Inside an oven door a heavy glass floats on four springs. Each spring has one of these parts as its guide. Lengths are from the door skin's inner face.

- An M4 stud, 10 long, stands on the skin. Its welded collar is 5.5 across and 0.8 high.
- The spring is 10.4 inside and 13 outside. With the door shut it is 21.1 long and presses with 28 N on the glass's support, whose near face is then at 24.1.
- The support is 1.52 thick with an 8.4 hole. From there it may move 2 toward the skin and 3.3 away, where a 12 mm washer on the part's end stops it.
- The door's inner cover is held on that end by an M4 screw, which enters 6.1.
- The support puts up to 20 N sideways on the part and grows 0.5 to the side when hot.
- 8,000 a year.

The lengths follow from the movement. The spring must start at 24.1 - 21.1 = 3 mm, so the foot is 3 mm high. The support stops after 2 mm, so a shoulder lies at 22.1. The far end is at 24.1 + 1.52 + 3.3 = 28.9 mm.

I turn the part from 13 mm hexagon bar and leave the hexagon on the foot: it seats the spring and takes a spanner. Up to the shoulder the rod is 10 mm, which guides the spring with 0.2 mm a side and is too big for the 8.4 mm hole. Beyond it is 7 mm. That leaves 0.7 mm a side, more than the 0.5 mm of hot growth.

A 3.3 mm bore runs through, tapped M4 from both ends, 11.5 mm deep for the stud and 8 mm for the screw. A recess of 6 x 1.5 mm clears the weld collar. Stainless 303 machines fast, which counts at 8,000 a year.

CAD program (OpenSCAD, mm):

```openscad
// Glass rod. Screws on a stud of the door skin, guides a spring and a support, and carries the door's inner cover

$fn = 96;
eps = 0.01;

GA20 = 0.91;
GA18 = 1.21;
STUD_HOLE = 6;
M4 = 4;
M4_DRILL = 3.3;
EDGE = 0.3;
DOOR_FRONT = -36;
DOOR_BACK = -4;
DOOR_IN = DOOR_FRONT + GA18;
GLASS_Y = -12;
PAD_T = 1.5;
PAD_SQUEEZE = 0.2;
CHANNEL_BACK = GLASS_Y + PAD_T - PAD_SQUEEZE;
ROD_FLATS = 13;
ROD_FOOT = 3;
ROD_GUIDE = 10;
ROD_D = 7;
ROD_RECESS = 1.5;
ROD_TAPS = [11.5, 8];
STOP_WASHER = 1;
ROD_END = DOOR_BACK - GA20 - STOP_WASHER;
FLOAT_IN = 2;

shoulder = CHANNEL_BACK - FLOAT_IN - DOOR_IN;
end = ROD_END - DOOR_IN;

module disc(d, z0, z1) {
    translate([0, 0, z0])
        cylinder(d = d, h = z1 - z0);
}

module hexagon(flats, h) {
    cylinder(r = flats / 2 / cos(30), h = h, $fn = 6);
}

// A 90 degree countersink, open upwards at z.
module countersink(d, z) {
    translate([0, 0, z - d / 2])
        cylinder(r1 = 0, r2 = d / 2 + eps, h = d / 2 + eps);
}

difference() {
    union() {
        hexagon(ROD_FLATS, ROD_FOOT);
        disc(ROD_GUIDE, 0, shoulder);
        hull() {
            disc(ROD_D, 0, end - EDGE);
            disc(ROD_D - 2 * EDGE, 0, end);
        }
    }
    disc(M4_DRILL, -eps, end + eps);
    disc(STUD_HOLE, -eps, ROD_RECESS);

    // Tapped holes, the outer one countersunk
    disc(M4, -eps, ROD_TAPS[0]);
    disc(M4, end - ROD_TAPS[1], end + eps);
    countersink(M4 + 2 * EDGE, end);
}
```
